One of our wafer robot's direct-drive motors has a rotor much wider than its shaft. This hub joins the two. Heights count upward from the lock nut that clamps the hub from below.

- Shaft: 25 mm, with a 4 × 4 × 10 mm key set 2.5 mm deep, its middle at 6.5 mm.
- Bearing: its inner ring's face is at 13 mm. Up to 31.6 mm across, a shoulder touches only that ring. The nut's clamping force goes through the hub to the bearing.
- Rotor: a ring with 72 mm bore, from 2 to 31 mm high, which needs a stop below.
- Standing still: a bearing boss, 56 mm across, comes down inside the rotor to 13 mm; the stator outside has an 87 mm bore.

Torque peaks at 12 N m, in both directions, at up to 240°/s. The air is 15 to 35 °C, and the motor adds its own heat. 300 a year.

The bearing's boss hangs inside the rotor, so the hub has to be a cup that reaches round it. The cup's bore is 62 mm, 3 mm clear of the boss all round, and its floor ends 5 mm below it. The wall left under the rotor is 5 mm.

The floor is 8 mm thick and carries the torque inward. In its middle a boss of 31.6 mm rises to the bearing, so the nut clamps only the inner ring.

A rim of 78 × 2 mm sets the rotor's height and clears the stator by 4.5 mm. The seat is 71.95 mm across, which leaves a thin gap for adhesive. The bond sees 12 / 0.036 = 333 N over 6,560 mm², or 0.05 MPa.

The key carries 12 / 0.0125 = 960 N on 1.5 × 6 mm of straight flank: 107 MPa, which 6061-T6 bears.

Rotor seat, bore and clamping face are turned in one holding, so that the rotor runs true in its air gap. The keyway is broached.

CAD program (build123d, mm):

```python
"""Reach rotor hub. A cup: the lower housing's bearing boss reaches down into it."""

from build123d import *

SLIP = 0.04
BOND = 0.05  # room for adhesive, off the diameter
LEAD_IN = 0.4
ROTOR_BORE = 72
ROTOR_OVERHANG = 2
REACH_STATOR_Z = 117
SHAFT_BEARING = (25, 47, 12)
SHAFT_BEARING_ZS = (101, 123)
REACH_HUB_Z = 88
HUB_FLANGE_D = 78
CUP_BORE = 62
CUP_FLOOR = 8
REACH_KEY = (4, 10, 2.5)


def pad(sketch, z0, z1, mode=Mode.ADD):
    extrude(Pos(0, 0, z0) * sketch, amount=z1 - z0, dir=(0, 0, 1), mode=mode)


def pocket(sketch, z0, z1):
    pad(sketch, z0, z1, Mode.SUBTRACT)


def keyway_reach(diameter, key):
    width, _, depth = key
    return diameter / 2 + width - depth + 0.2


def keyway(diameter, height, key):
    pocket(patch(0, keyway_reach(diameter, key), -key[0] / 2, key[0] / 2), 0, height)


def span(x0, x1, y0, y1, mode=Mode.ADD):
    with Locations(((x0 + x1) / 2, (y0 + y1) / 2)):
        Rectangle(abs(x1 - x0), abs(y1 - y0), mode=mode)


def patch(x0, x1, y0, y1, radius=0):
    with BuildSketch() as outline:
        span(x0, x1, y0, y1)
        if radius:
            fillet(outline.vertices(), radius)
    return outline.sketch


def stepped(start, outside, inside=(), zero=0, edge=LEAD_IN):
    """Half section of a turned piece, from start upward in steps of (diameter, up to), with its corners chamfered. Heights count from zero."""
    def flank(rows):
        heights = [start, *(z for _, z in rows)]
        return [Vector(d / 2, z - zero) for (d, z1), z0 in zip(rows, heights) for z in (z0, z1)]

    ring = flank(outside) + flank(inside or [(0, outside[-1][1])])[::-1]
    points = []
    for before, here, after in zip(ring[-1:] + ring, ring, ring[1:] + ring[:1]):
        a, b = here - before, after - here
        broken = here.X > 0 and a.cross(b).Z > 0 and min(a.length, b.length) > 2.4 * edge > 0
        points += [here - a.normalized() * edge, here + b.normalized() * edge] if broken else [here]
    with BuildSketch(Plane.XZ) as section:
        Polygon(*points, align=None)
    return section.sketch


def turn(*steps, **sizes):
    revolve(stepped(*steps, **sizes), Axis.Z)


def inner_land(bearing):
    """The widest shoulder that touches only a bearing's inner ring."""
    return round(bearing[0] + 0.3 * (bearing[1] - bearing[0]), 1)


bore, height, rim = SHAFT_BEARING[0] + SLIP, SHAFT_BEARING_ZS[0] - REACH_HUB_Z, REACH_STATOR_Z + ROTOR_OVERHANG - REACH_HUB_Z
with BuildPart() as hub:
    turn(0, [(HUB_FLANGE_D, 2), (ROTOR_BORE - BOND, rim)], [(CUP_BORE, rim)])
    turn(0, [(CUP_BORE + 5, CUP_FLOOR), (inner_land(SHAFT_BEARING), height)], [(bore, height)])
    keyway(SHAFT_BEARING[0], height, REACH_KEY)

result = hub.part
```
